A folding corkscrew has a steel core between two handle halves. This is the lower half; 200,000 a year. Datum: x from tail to head, y = 0 at the back, z = 0 at mid-thickness.
- Core: face 2.23 from mid-plane, x 1.4 to 111.7; y from −1.3 to −10.2 up to x 58, and to −17.7 beyond x 66.
- Its rivet heads, 3.4 across and 0.7 high: (6, −5.1), (48, −5.8), (77.5, −14.2), (105, −5).
- Free holes through the core, 2.4 mm wide: (62, −9), (30, −5.4), (94, −13.6).
- Lever rivet, 3.6 mm, at (105.5, −11.5); it must bear on the core only.
- The lever's wall sweeps past 5.05 from mid-plane; around the rivet it must rub, pressed with 65 N.
- Tools 2 mm thick fold in from back and underside.
- The folded worm lies at x 11 to 46, upper side at y −12, point at y −15.4.
- Hand force 220 N; dishwasher.

The core carries the pull, so this half mainly has to fit the hand, guide the lever and survive washing. Black polypropylene, injection moulded, does both, with 2 degrees of draft and a straight pull.

The pocket leaves 0.2 mm round the core, and 4 mm recesses clear the rivet heads. The lever rivet's hole is 4.0, which leaves 0.2 mm all round the 3.6 shank. The outside lies 4.85 from mid-plane, 0.2 clear of the lever, except for a 9 mm pad that rises to meet it; a ramp round the pad spreads the lever at assembly.

The underside is cut back to 11.5 mm for the folded worm, and the tail drops to a finger stop beyond its point.

Four studs, 2.3 mm tapering to 2.2, join the halves: three through the core's holes, one in the solid finger stop. They reach 1.4 mm past the core's far face, as length to melt into the other half in ultrasonic welding. Their ends are chamfered to find the holes.

The part in CadQuery (millimetres):

```python
"""Lower scale."""

import cadquery as cq

KNIFE_PIVOT = (6, -5.1)
WORM_PIVOT = (77.5, -14.2)
LEVER_PIVOT = (105.5, -11.5)
SPRING_RIVETS = [(48, -5.8), (105, -5)]
CORE_RIVETS = [KNIFE_PIVOT, WORM_PIVOT, *SPRING_RIVETS]
LENGTH, THICKNESS, WAIST, DEPTH = 113, 9.7, 11.5, 19
SLOT, EDGE_R, DRAFT = 3.1, 1.2, 2
HANDLE = [(2.1, 0, 1.6), (-0.9, -7.4, 20), (1.5, -19.8, 3.4), (10.7, -WAIST, 5), (57.6, -WAIST, 11), (65.3, -DEPTH, 2.5),
          (LENGTH, -DEPTH, 6.6), (LENGTH, -8.4, 9), (109.8, 0, 1.6)]
FINGER_STOP = [(-1, -12.5), (6, -12.5, 1), (7.6, -16.5), (7.6, -DEPTH), (-1, -DEPTH)]  # the scales meet here
BACK_SEAM = (42, 106)  # and along this stretch of the back
PAD_D, PAD_H, PAD_RAMP = 9, 0.2, 0.5  # friction pad under each ear of the lever, and its lead-in
PLAY, ROOT_R, RECESS_D, RECESS_H = 0.2, 0.25, 4, 0.9  # room for the liner and its rivet heads
MIDDLE_STUD, OUTER_STUDS = (62, -9), [(30, -5.4), (94, -13.6)]
STUDS = [(3.7, -14.5), MIDDLE_STUD, *OUTER_STUDS]
STUD_D = 2.3
STUD_END_D = 2.2
STUD_LEAD = 0.3
WELD_H = 1.4
LINER_T, GAP, RIM = 1.2, 2.05, 1.3
CORE_H = GAP / 2 + LINER_T
LINER = [(3, -RIM, 1), (1.4, -5.5, 10), (1.4, RIM - WAIST, 1), (58.1, RIM - WAIST, 12), (65.8, RIM - DEPTH, 1.5),
         (LENGTH - RIM, RIM - DEPTH, 5.3), (LENGTH - RIM, -8.7, 8), (108.9, -RIM, 1)]
CLEAR_HOLE = 4


def profile(corners):
    """A closed outline from corners (x, y) or (x, y, radius), ready to extrude."""
    wire = cq.Wire.makePolygon([cq.Vector(*c[:2]) for c in corners], close=True)
    for x, y, *radius in corners:
        if radius:
            corner = min(wire.Vertices(), key=lambda v: (v.Center() - cq.Vector(x, y)).Length)
            wire = wire.fillet2D(radius[0], [corner])
    return cq.Workplane("XY").add(wire).toPending()


def handle_half():
    """The outside of one scale."""
    pad = cq.Solid.makeCone(PAD_D / 2 + PAD_RAMP, PAD_D / 2, PAD_H, cq.Vector(*LEVER_PIVOT, THICKNESS / 2))
    return (
        profile(HANDLE)
        .extrude(THICKNESS / 2, taper=DRAFT)
        .faces(">Z").edges().fillet(EDGE_R)
        .union(cq.Workplane(obj=pad))
    )


def plain_scale():
    # slot for the tools
    seam = (
        cq.Workplane("XY")
        .moveTo(BACK_SEAM[0], -2 * RIM)
        .rect(BACK_SEAM[1] - BACK_SEAM[0], 4 * RIM, centered=False)
        .extrude(SLOT / 2)
    )
    slot = profile(HANDLE).offset2D(1).extrude(SLOT / 2).cut(profile(FINGER_STOP).extrude(SLOT / 2)).cut(seam)
    # pocket for the liner
    pocket = profile(LINER).offset2D(PLAY).extrude(CORE_H).faces(">Z").edges().fillet(ROOT_R)
    recesses = (
        cq.Workplane("XY")
        .pushPoints(CORE_RIVETS)
        .circle(RECESS_D / 2)
        .extrude(CORE_H + RECESS_H)
        .faces(">Z").edges().fillet(ROOT_R)
    )
    clear_hole = cq.Workplane("XY").moveTo(*LEVER_PIVOT).circle(CLEAR_HOLE / 2).extrude(THICKNESS)
    return handle_half().cut(slot).cut(pocket).cut(recesses).cut(clear_hole)


stud = (
    cq.Workplane(obj=cq.Solid.makeCone(STUD_D / 2, STUD_END_D / 2, 2 * CORE_H + WELD_H))
    .faces(">Z").edges().chamfer(STUD_LEAD)
)
shell = plain_scale().mirror("XY")
for x, y in STUDS:
    shell = shell.union(stud.translate((x, y, -CORE_H)))

result = shell
```
